- One of the two side plates of a box post that carries a loading hopper. Its plane lies across the machine.
- Datum: the machine's centreline and the top of the post's foot plate. The foot plate spans 650 to 915 from the centreline.
- The hopper's sloping wall rests on this part. Its underside rises outward at 38° and passes through 657 out, 954 up.
- A shaking feeder reaches 612 from the centreline and moves 4.5 mm either way, along the machine and up, not sideways.
- A 12 mm plate will close the post's outer side along this part's edge.
- Load: a quarter of a 1.5 t hopper with 5 t of rubble, doubled for falling loads and shared by two side plates.
- 80 a year.

The load on this plate is 6.5 t × 9.81 / 4 × 2 / 2 = 16 kN. It is cut from 12 mm S355 and stays flat.

The foot is 240 wide, from 660 to 900, which leaves room for a weld on both sides. The inner edge goes almost straight up and keeps 46 mm from the feeder. The outer edge rises upright to 470 and then leans outward. So the top edge supports the hopper's wall over 480 mm, out to 1,037, where a straight post would catch only its lower part. The knee has a radius of 48, so that the closing plate can be bent to follow it.

If the whole load stood at the outer tip, 257 mm beside the foot's middle, the foot would see 16,000 × 257 / (12 × 240² / 6) = 36 MPa from bending and 6 from compression. The sloping wall also pushes the post outward, without friction by 16 × tan 38° = 12.5 kN. At the same tip, 1,251 above the foot, this adds 12,500 × 1,251 / (12 × 240² / 6) = 136 MPa. Together that is 178 MPa, half the yield strength of S355.

The part in build123d (millimetres):

```python
"""Front post fore side. z = 0 is the ground: the top of the foot plate lies at z = 2090. Outward is -y."""

import math
from build123d import *

def xyz(frame, x=0, y=0, z=0):
    return tuple((frame * Pos(x, y, z)).position)


def about(half, middle=0):
    return (middle - half, middle + half)


TAIL_Z = 2060
POST_XS, POST_WIDTH = (2800, 4770), 370
HOPPER_PITCH, WING_SLOPE, HOPPER_T, THROAT_HALF = 2.5, 38, 12, 500
HOPPER = Pos(2650, 0, 2935) * Rot(0, HOPPER_PITCH, 0)
WING = HOPPER * Pos(0, -THROAT_HALF, 0) * Rot(180 - WING_SLOPE, 0, 0)  # x along the machine, y up the slope, z out of the hopper
WING_RIB = 120
POST_IN, POST_OUT, POST_KNEE, POST_FOOT_T, POST_REACH = 660, 900, 2560, 30, (672, 865)
POST_SIDE_XS = [x + d for x in POST_XS for d in about((POST_WIDTH - HOPPER_T) / 2)]
POST_EAR_D, POST_EAR_BORE, POST_EAR_DROP, POST_EAR_OUT = 80, 36, 130, 25


def under_wing(x, up_slope, depth):
    """(y, z) of a point below the hopper wing's inner face, at the rear face of a post side that stands at x."""
    point = xyz(WING, 0, up_slope, depth)
    return (point[1], point[2] - (x + HOPPER_T / 2 - point[0]) * math.tan(math.radians(HOPPER_PITCH)))


def outline(corners, mode=Mode.ADD):
    """A polygon; a corner (u, v, radius) is rounded."""
    edges, stops = [], []
    for before, corner, after in zip(corners[-1:] + corners[:-1], corners, corners[1:] + corners[:1]):
        here = Vector(*corner[:2])
        if len(corner) > 2 and corner[2]:
            back, on = (Vector(*before[:2]) - here).normalized(), (Vector(*after[:2]) - here).normalized()
            half = math.acos(back.dot(on)) / 2
            reach = corner[2] / math.tan(half)
            stops.append((here + back * reach, here + (back + on).normalized() * corner[2] * (1 / math.sin(half) - 1), here + on * reach))
        else:
            stops.append((here,))
    for stop, following in zip(stops, stops[1:] + stops[:1]):
        if len(stop) == 3:
            edges.append(Edge.make_three_point_arc(*stop))
        if (following[0] - stop[-1]).length > 1e-6:
            edges.append(Edge.make_line(stop[-1], following[0]))
    face = Face(Wire(edges))
    add(face if face.normal_at().Z > 0 else -face, mode=mode)


def window(corners):
    outline(corners, Mode.SUBTRACT)


def discs(diameter, spots=((0, 0),), mode=Mode.ADD):
    with Locations(*spots):
        Circle(diameter / 2, mode=mode)


def holes(diameter, spots=((0, 0),)):
    discs(diameter, spots, Mode.SUBTRACT)


x = POST_SIDE_XS[0]
reach = POST_REACH[0]
ribs = []
ear = False

with BuildPart() as part:
    with BuildSketch(Plane.YZ):
        outline([(-POST_IN, TAIL_Z + POST_FOOT_T), (-POST_IN, POST_KNEE), under_wing(x, 190, HOPPER_T), under_wing(x, reach, HOPPER_T), (-POST_OUT, POST_KNEE, 48), (-POST_OUT, TAIL_Z + POST_FOOT_T)])
        for v in ribs:
            (low, high), deep = about(WING_RIB / 2 + 2, v), HOPPER_T + WING_RIB + 2
            window([under_wing(x, low, 0), under_wing(x, high, 0), under_wing(x, high, deep), under_wing(x, low, deep)])
        if ear:  # the hopper is lifted by these
            top = Vector(under_wing(x, reach, HOPPER_T))
            down = (Vector(-POST_OUT, POST_KNEE) - top).normalized()
            spot = top + down * POST_EAR_DROP + Vector(down.Y, -down.X) * POST_EAR_OUT
            discs(POST_EAR_D, [spot])
            holes(POST_EAR_BORE, [spot])
    extrude(amount=HOPPER_T / 2, both=True)

result = part.part
```
